Where a twelve-tooth stator's coils end, this piece guides their wire over the core's rear face and holds both the terminals and the circuit board that joins them. From that face and the shaft axis: teeth 13 mm wide round a 74 mm bore, slots from 39.5 to 54 mm with 3 mm mouths, film liners 0.25 mm thick standing 4 mm out, a 2 mm locating hole at 54 mm on the first tooth, and coils between 41.25 and 53 mm, 6.1 mm high. Each tooth has two 1 x 10 mm press-in pins with knurled feet, at 39.15 mm along and -4 mm across it and at 55.1 mm on its middle; the board, a 115/75 mm ring 1.6 mm thick, lies 15 mm up, with four 2 mm holes at 54.25 mm along and -9 mm across teeth 2, 5, 7 and 10, counted from 0. It works at 400 V and up to 130 °C inside a 59 mm radius; 30,000 a year.

One moulding in PBT-GF30 V0 does three jobs, which saves a separate terminal carrier.

For the wire, each tooth has a bed 5.7 mm above the iron with 1.4 mm bend radii, between cheeks 12.5 mm high; the coil ends at 11.8 mm. The bed overhangs the liners' edges and traps them.

For the pins, 24 bosses of 4 mm stand on the backs of the cheeks, so they take no room from the turns. Each leaves 1.5 mm of plastic round its pin. The holes are 0.99 mm wide and 4.5 mm deep, for a press fit.

For the board, stand-offs rise to 15 mm. Four 1.8 mm pegs pass through it and are staked to heads 3.2 mm across, so no screws lie near live copper. Their uneven spacing lets the board go on at one angle only. The gate has a tab midway between two teeth, 15° off their middles, so that the melt meets opposite it behind a slot, clear of every boss. At 6.0° off a tooth's middle, the tab would point that weld line at the inner boss on tooth 6, which stands 5.8° off its own, and a pressed-in pin could then split the boss. The rim's corner lies 57.0 mm from the axis, so the tab reaches out to 58.0 mm: 1.0 mm of it stands out to take the gate, and 1.0 mm is left inside the 59 mm for the gate's stub.

The part in CadQuery (millimetres):

```python
"""Rear insulator."""

import math
import cadquery as cq

DRAFT_OUT = 1.5
STATOR_BORE = 74
TEETH, TOOTH_W, SLOT_MOUTH, PUNCH_R = 12, 13, 3, 0.3
SHOE_AT, YOKE_AT = 39.5, 54         # along the tooth, from the axis
TOOTH_PITCH = 360 / TEETH
COIL_FROM, COIL_TO, COIL_BEND_R = 41.25, 53, 1.4
LINER_T = 0.25
BED_W = TOOTH_W + 2 * LINER_T                               # where the wire lies
INSULATOR_BASE, INSULATOR_BED, INSULATOR_H = 4.2, 5.7, 12.5  # heights above the core
INSULATOR_BORE, CHEEK_T, INSULATOR_CORNER_R, INSULATOR_WALL = 74.8, 2.5, 12, 1.8
INSULATOR_PLAY, MOULD_DRAFT = 0.05, 0.6
CORE_PEG_D = 1.8
CORE_PEG_L = 2
BOARD_T, BOARD_SEAT = 1.6, 15
TERMINAL_D = 1
TERMINAL_DEPTH = 4.5
TERMINAL_FIT = 0.01
TERMINAL_BOSS_D, TERMINAL_SET = 4, 2.1                      # each pin stands in a boss on the back of a cheek, that far from the turns
TERMINALS = ((COIL_FROM - TERMINAL_SET, -4), (COIL_TO + TERMINAL_SET, 0))   # a coil's start and finish, along and across its tooth
GATE_W, GATE_H = 3, 1.5                                     # of the gate's tab
GATE_TAB = (58, -TOOTH_PITCH / 2)                           # its reach and angle: midway between two teeth, so that the weld line opposite lies behind a slot and misses every boss
STAND_OFFS, STAND_OFF_L = ((COIL_FROM - CHEEK_T / 2, 3.5), (COIL_TO + CHEEK_T / 2, -9)), 4
STAKED_TEETH = (7, 10, 2, 5)
PEG_D = 1.8
PEG_HEAD_D = 3.2
PEG_HEAD_H = 0.8


def tan(angle):
    return math.tan(math.radians(angle))


def turned(point, angle):
    """A point turned about the axis."""
    c, s = math.cos(math.radians(angle)), math.sin(math.radians(angle))
    return (point[0] * c - point[1] * s, point[0] * s + point[1] * c)


def outline(corners):
    """A polygon; a third number rounds that corner."""
    points = [cq.Vector(*corner[:2]) for corner in corners]
    face = cq.Face.makeFromWires(cq.Wire.makePolygon(points, close=True))
    for radius in sorted({corner[2] for corner in corners if any(corner[2:])}):
        spots = [corner[:2] for corner in corners if tuple(corner[2:]) == (radius,)]
        vertices = face.Vertices()
        face = face.fillet2D(
            radius,
            [min(vertices, key=lambda v: math.dist(v.toTuple()[:2], spot)) for spot in spots],
        )
    return face.outerWire()


def drafted(first, last, start, end):
    """A prism from one outline at z = start to another at z = end."""
    wires = [first.moved(cq.Location((0, 0, start))), last.moved(cq.Location((0, 0, end)))]
    return cq.Workplane(obj=cq.Solid.makeLoft(wires, True))


def cone(diameter, start, end, angle):
    """A round boss or core pin with that diameter at its tip, z = end."""
    root = diameter / 2 + abs(end - start) * tan(angle)
    return (
        cq.Workplane("XZ")
        .polyline([(0, start), (root, start), (diameter / 2, end), (0, end)])
        .close()
        .revolve(360, (0, 0, 0), (0, 1, 0))
    )


SLOT_MIDDLE = TOOTH_PITCH / 2


def slot_edge(along, gap):
    """How far from a tooth's middle a point lies that leaves that gap to its image across the slot."""
    return along * tan(SLOT_MIDDLE) - gap / 2 / math.cos(math.radians(SLOT_MIDDLE))


def across_slot(corners):
    """Corners beside the first tooth, and then their images beside the second, backward."""
    return [*corners, *((*turned((x, -y), TOOTH_PITCH), *r) for x, y, *r in corners[::-1])]


def slot_corners(grown=0, spread=0):
    """The slot that follows the first tooth, from its mouth round to its mouth; the draft spreads all its walls."""
    shoe, flank, yoke = SHOE_AT - grown - spread, TOOTH_W / 2 - grown - spread, YOKE_AT + grown + spread
    mouth, mouth_at = SLOT_MOUTH + 2 * spread, STATOR_BORE / 2 - 4
    side = across_slot([
        (mouth_at, slot_edge(mouth_at, mouth)),
        (shoe, slot_edge(shoe, mouth), PUNCH_R - spread),
        (shoe, flank, PUNCH_R + spread),
        (yoke, flank, PUNCH_R + spread),
    ])
    return [*side[:4], (yoke, slot_edge(yoke, 0)), *side[4:]]


CORE_HOLE = (YOKE_AT, 0)


def ring_of_teeth(along, corner=0):
    """The twelve-sided outline that crosses each tooth so far from the axis."""
    return outline([(*point, corner) for point in on_teeth((along, along * tan(SLOT_MIDDLE)))])


def post(centre, length, width, start, end):
    return (
        cq.Workplane("XY", origin=(*centre, start))
        .rect(length, width)
        .extrude(end - start, taper=MOULD_DRAFT)
    )


def on_teeth(point, teeth=range(TEETH)):
    return [turned(point, tooth * TOOTH_PITCH) for tooth in teeth]


def on_each_tooth(part):
    """Copies of a part of the first tooth, one for every tooth."""
    return cq.Workplane("XY").polarArray(0, 0, 360, TEETH).eachpoint(lambda loc: part.val().moved(loc))


def end_insulator():
    """Lies on one face of the core, z = 0: it sheathes the liners' ends and traps them, and carries the end turns between two cheeks."""
    cheek, rim = COIL_FROM - CHEEK_T, COIL_TO + CHEEK_T
    low = INSULATOR_BASE * tan(MOULD_DRAFT)
    high = (INSULATOR_H - INSULATOR_BASE) * tan(MOULD_DRAFT)
    rim_outline = ring_of_teeth(rim, INSULATOR_CORNER_R)

    base = drafted(ring_of_teeth(rim - low, INSULATOR_CORNER_R - low), rim_outline, 0, INSULATOR_BASE)
    bore = cone(INSULATOR_BORE, 0, INSULATOR_BASE, MOULD_DRAFT)
    slot = drafted(
        outline(slot_corners(INSULATOR_PLAY, low)), outline(slot_corners(INSULATOR_PLAY)), 0, INSULATOR_BASE
    )
    base = base.cut(bore).cut(on_each_tooth(slot))

    wall = drafted(
        rim_outline, ring_of_teeth(rim - high, INSULATOR_CORNER_R - high), INSULATOR_BASE, INSULATOR_H
    ).cut(drafted(ring_of_teeth(COIL_TO), ring_of_teeth(COIL_TO + high), INSULATOR_BASE, INSULATOR_H))

    bed = (
        cq.Workplane("XY", origin=(cheek + 0.5, 0, INSULATOR_BASE))
        .box(COIL_TO - cheek, BED_W, INSULATOR_BED - INSULATOR_BASE, centered=(False, True, False))
        .edges("|X and >Z")
        .fillet(COIL_BEND_R)
    )
    inner_cheek = post((cheek + CHEEK_T / 2, 0), CHEEK_T, TOOTH_W, INSULATOR_BASE, INSULATOR_H)
    hollow = post(((SHOE_AT + COIL_TO) / 2, 0), COIL_TO - SHOE_AT - 1, TOOTH_W - 2 * INSULATOR_WALL, 0, INSULATOR_BED - INSULATOR_WALL)
    return (
        base.union(wall)
        .union(on_each_tooth(bed))
        .union(on_each_tooth(inner_cheek))
        .cut(on_each_tooth(hollow))
        .union(cone(CORE_PEG_D - 0.1, 0, -CORE_PEG_L, DRAFT_OUT).translate((*CORE_HOLE, 0)))
    )


BOARD_PEGS = on_teeth(STAND_OFFS[1], STAKED_TEETH)

insulator = end_insulator()
for centre in STAND_OFFS:
    insulator = insulator.union(
        on_each_tooth(post(centre, CHEEK_T - 0.3, STAND_OFF_L, INSULATOR_H, BOARD_SEAT))
    )
for terminal in TERMINALS:
    boss = cone(TERMINAL_BOSS_D, INSULATOR_BASE, INSULATOR_H, MOULD_DRAFT).translate((*terminal, 0))
    insulator = insulator.union(on_each_tooth(boss))

gate = (
    cq.Workplane("XY", origin=(GATE_TAB[0] - CHEEK_T, 0, INSULATOR_BASE))
    .box(CHEEK_T, GATE_W, GATE_H, centered=(False, True, False))
    .rotate((0, 0, 0), (0, 0, 1), GATE_TAB[1])
)
terminal_holes = (
    cq.Workplane("XY", origin=(0, 0, INSULATOR_H - TERMINAL_DEPTH))
    .pushPoints([xy for terminal in TERMINALS for xy in on_teeth(terminal)])
    .circle((TERMINAL_D - TERMINAL_FIT) / 2)
    .extrude(TERMINAL_DEPTH)
)
pegs = (
    cq.Workplane("XY", origin=(0, 0, BOARD_SEAT))
    .pushPoints(BOARD_PEGS)
    .circle(PEG_D / 2)
    .extrude(BOARD_T)
)
peg_heads = (
    cq.Workplane("XY", origin=(0, 0, BOARD_SEAT + BOARD_T))
    .pushPoints(BOARD_PEGS)
    .circle(PEG_HEAD_D / 2)
    .extrude(PEG_HEAD_H)
)

result = insulator.union(gate).cut(terminal_holes).union(pegs).union(peg_heads)
```
